Four a year are needed of a hub that fixes a foam tyre to a gearmotor in a small combat robot. All distances run outward from the gearbox's face. The 6 mm shaft ends at 25 mm and has a flat, 0.5 mm deep, over its last 14 mm. The tyre is 88.9 mm across with a 12.7 mm bore, and lies from 11.5 to 30.5 mm; it must come off without disturbing the hub on its shaft. The frame's side ends at 9 mm, and a guard begins at 35 mm. The motor gives 0.40 N m at its peak, in both directions, and the tyre must not slip on the hub before it slips on the floor, at 0.30 N m or less. A 1 mm flat washer, 32 mm across, is available to close the outer side.

Foam can't be keyed, so friction has to drive it. I squeeze the 19 mm tyre to 14 mm between the hub's flange and the washer. At 0.1 MPa over 670 mm² that is 67 N, and two faces at a friction of 0.4 and a 12 mm radius could hold about 0.6 N m. The washer isn't keyed to the hub, so I count on the flange's half alone, which just exceeds the floor's grip.

The hub is turned from 6061-T6: a flange 32 mm across and 1.2 mm thick, and a 13 mm barrel, 20 mm long overall, that fills the tyre's bore snugly. A groove 10 mm across takes a standard E-clip outside the washer. With the clip off, washer and tyre slide off and the hub stays.

Two M3 set screws, 4.5 and 9.5 mm from the inner face, bear on the shaft's flat. They lie flush under the tyre, which covers them and keeps them from backing out far. Barrel, groove and bore are cut in one chucking, so the wheel runs true.

The part in build123d (millimetres):

```python
"""Wheel hub. z = 0 is the flange's inner face; the groove takes a DIN 6799 size 10 clip."""

from build123d import *

LEAD_IN = 0.5
WHEEL_W = 19
SHAFT_D = 6
BARREL_D, HUB_FLANGE_D, HUB_FLANGE_T, HUB_L, WHEEL_WASHER_T = 13, 32, 1.2, 20, 1
SET_SCREW_D = 3
SET_SCREWS_Z = (4.5, 9.5)
DENT = 2.5  # a side: foam squeezed by a quarter, to 0.1 MPa, holds 0.32 N m on the flange alone; the tyre slips on the floor at 0.30 or less
GROOVE_Z = HUB_FLANGE_T + WHEEL_W - 2 * DENT + WHEEL_WASHER_T
CLIP_GROOVE_D = 10
CLIP_T = 1.2
CUT = Mode.SUBTRACT


def half_section(*points):
    """The section of a round piece, from (radius, z) corners."""
    with BuildSketch(Plane.XZ) as section:
        with BuildLine():
            Polyline(*points, close=True)
        make_face()
    return section.sketch


r, groove, hole, groove_end = BARREL_D / 2, CLIP_GROOVE_D / 2, SHAFT_D / 2, GROOVE_Z + CLIP_T + 0.05
with BuildPart() as hub:
    revolve(half_section((hole + 0.3, 0), (HUB_FLANGE_D / 2, 0), (HUB_FLANGE_D / 2, HUB_FLANGE_T), (r, HUB_FLANGE_T), (r, GROOVE_Z), (groove, GROOVE_Z),
                         (groove, groove_end), (r, groove_end), (r, HUB_L - LEAD_IN), (r - LEAD_IN, HUB_L), (hole, HUB_L), (hole, 0.3)), Axis.Z)
    with BuildSketch(Plane.YZ):
        with Locations(*[(0, z) for z in SET_SCREWS_Z]):
            Circle(SET_SCREW_D / 2)
    extrude(amount=BARREL_D, mode=CUT)

result = hub.part
```
